- A toy aircraft without a camera needs something on its nose that looks like a silver camera eye.
- It sits in a red ABS surround. Datum: centre of the surround's recess, on the recess floor. The recess is round-ended, 6.2 mm wide, 11.6 mm tall and 0.5 mm deep.
- Through the recess floor runs a round-ended slot, 3 mm wide and 8 mm tall, open for 2.5 mm behind the datum.
- The surround is cemented to the aircraft's cover; this piece is to be cemented to the surround.
- It is touched by fingers and knocked against furniture, so the silver must not rub off.
- 200,000 a year.

Silver that resists rubbing points to chrome plating, and ABS is the plastic that plates most readily. I mould the piece and plate it, with the back masked so that the cement bites on bare ABS.

The plate is 6.0 x 11.4 x 1.0 mm. The 0.1 mm of room on each side easily takes the roughly 30 µm of copper, nickel and chrome. It stands 0.5 mm above the surround, with its front edge rounded by 0.3 mm, so that no sharp plated edge meets a finger.

The lens is only relief: a ring about 4 mm across and a domed pupil that rises 0.4 mm above the plate. Both shapes are open to the front and need no slide.

On the back a peg 2.8 mm in diameter and 1.5 mm long enters the slot and gives the cement a second hold.

CAD program (build123d, mm):

```python
"""Eye face."""

from functools import cache
from build123d import *

PLAY = 0.1
EYE_FACE = (6, 11.4)
EYE_D = 4
EYE_PEG_D = 3


@cache
def make_eye_face():
    """The dummy eye: a plate with a lens ring and a domed pupil."""
    r = EYE_D / 2
    with BuildPart() as eye:
        with BuildSketch():
            SlotOverall(EYE_FACE[1], EYE_FACE[0], rotation=90)
        extrude(amount=1)
        fillet(eye.edges().group_by(Axis.Z)[-1], 0.3)
        with BuildSketch(Plane.XZ):
            with BuildLine():
                Polyline((0.2, 1.4), (0, 1.4), (0, 0.8), (r + 0.1, 0.8), (r - 0.15, 1.3), (r - 0.55, 1.3), (r - 0.8, 1.06))
                TangentArc((0.2, 1.4), (r - 0.8, 1.06), tangent=(1, 0))
            make_face()
        revolve(axis=Axis.Z)
        with BuildSketch():  # peg
            Circle(EYE_PEG_D / 2 - PLAY)
        extrude(amount=-1.5)
    return eye.part


result = make_eye_face()
```
